A nut holds each drive wheel of a robotic mower on its shaft. This piece hides the nut and keeps dirt off it. Owners take it off to change a wheel, with nothing but a screwdriver, and push it back by hand.

Datum: wheel axis, z = 0 on the wheel's outer face, positive outward.

- Recess in the face: 19 mm radius, 13 mm deep, narrowing slightly.
- Its floor is 3 mm thick, with two openings of 6.6 x 2.5 mm, centred 17.2 mm either side of the axis, and free space behind.
- The shaft ends at z -0.5; nut and washer stay within 8 mm of the axis.
- The face is flat out to 26 mm radius.
- The piece may stand 5 mm proud.
- Rain, grass, sun; 40,000 a year.

Two snap hooks do the holding, because the owner has only a screwdriver. They pass the floor's openings and catch behind it with barbs of 0.6 mm, sloped on both sides so that a firm pull frees them.

Below the cap's skirt each hook is free for 8 mm and is 1.7 mm thick, thinning to 1.5 mm at the barb. Bending it by 0.6 mm strains it by 1.5 × 1.7 × 0.6 / 8² = 2.4 %. Polypropylene takes that again and again, so PP it is, injection moulded, with a slide for each barb. It must be a black grade stabilised against ultraviolet light, because plain PP turns brittle in the sun.

The skirt fits the recess with about 0.1 mm of play and reaches 8 mm down, so the cap sits straight. The crown stands 3 mm proud and is hollowed to clear the shaft's end by 1.5 mm. Its edge covers the recess out to 22 mm radius. A notch under that edge, 4 mm wide and 0.8 mm high, takes the screwdriver's blade.

The model, in FreeCAD:

```python
"""Wheel cap."""

import math
import FreeCAD as App
import Part
from FreeCAD import Vector

WALL = 3.0
DRAFT = 1.0
RIB_DRAFT = 0.6
HOOK_WIDTH, HOOK_T, HOOK_BARB, HOOK_TIP = 6, 1.8, 0.6, 2.5  # snap hooks
PRY_NOTCH = (2, 4)  # takes a screwdriver's blade
TREAD_HALF = 21.5
CAP_R, CAP_HEIGHT, CAP_SEAT_R = 22, 3, 19
NUT_SEAT = 8.5
CAP_HOOK_R = 18.4


def rise(run, angle):
    return run * math.tan(math.radians(angle))


def rectangle(centre, size, z, inset=0.0):
    """The closed rectangle at height z, drawn in by inset."""
    a, b = size[0] / 2 - inset, size[1] / 2 - inset
    points = [Vector(centre[0] + i * a, centre[1] + j * b, z) for i, j in ((-1, -1), (1, -1), (1, 1), (-1, 1))]
    return Part.makePolygon(points + points[:1])


def side_face(profile, y=0.0):
    """The face of a side profile (x, z) at y."""
    points = [Vector(x, y, z) for x, z in profile]
    return Part.Face(Part.makePolygon(points + points[:1]))


def hooks(r, root, catch):
    """Two snap hooks, r to either side, that hang from root and catch under that level; both ramps let go."""
    tip = catch - HOOK_TIP
    profile = [(r - HOOK_T, root), (r - HOOK_T + 0.3, tip), (r - 0.3, tip), (r + HOOK_BARB, catch - HOOK_BARB - 0.3), (r + HOOK_BARB, catch - HOOK_BARB), (r, catch), (r, root)]
    blade = side_face(profile, -HOOK_WIDTH).extrude(Vector(0, 2 * HOOK_WIDTH, 0))
    low = tip - 1
    size = (10, HOOK_WIDTH)
    taper = Part.makeLoft([rectangle((r, 0), size, low, rise(root - low, DRAFT)), rectangle((r, 0), size, root)], True, True)
    hook = blade.common(taper)
    return [hook.rotated(Vector(0, 0, 0), Vector(0, 0, 1), angle) for angle in (90, 270)]


r, foot = CAP_SEAT_R - 0.12, -8
profile = [(0, CAP_HEIGHT), (CAP_R - 2, CAP_HEIGHT), (CAP_R, 0.5), (CAP_R, 0), (r, 0), (r - rise(-foot - 0.6, RIB_DRAFT), foot + 0.6), (r - 0.7, foot), (r - 1.9, foot), (r - 2.1, 1), (0, 1)]
cap = side_face(profile).revolve(Vector(0, 0, 0), Vector(0, 0, 1), 360)
rim = [e for e in cap.Edges if isinstance(e.Curve, Part.Circle) and abs(e.Curve.Radius - (CAP_R - 2)) < 1e-4]
cap = cap.makeFillet(1, rim)
cap = cap.cut(Part.makeBox(PRY_NOTCH[0], PRY_NOTCH[1], 1.8, Vector(1 - CAP_R - PRY_NOTCH[0] / 2, -PRY_NOTCH[1] / 2, -1)))
cap = cap.fuse(hooks(CAP_HOOK_R, 1.5, NUT_SEAT - WALL - TREAD_HALF)).removeSplitter()

result = cap
Part.show(result)
```
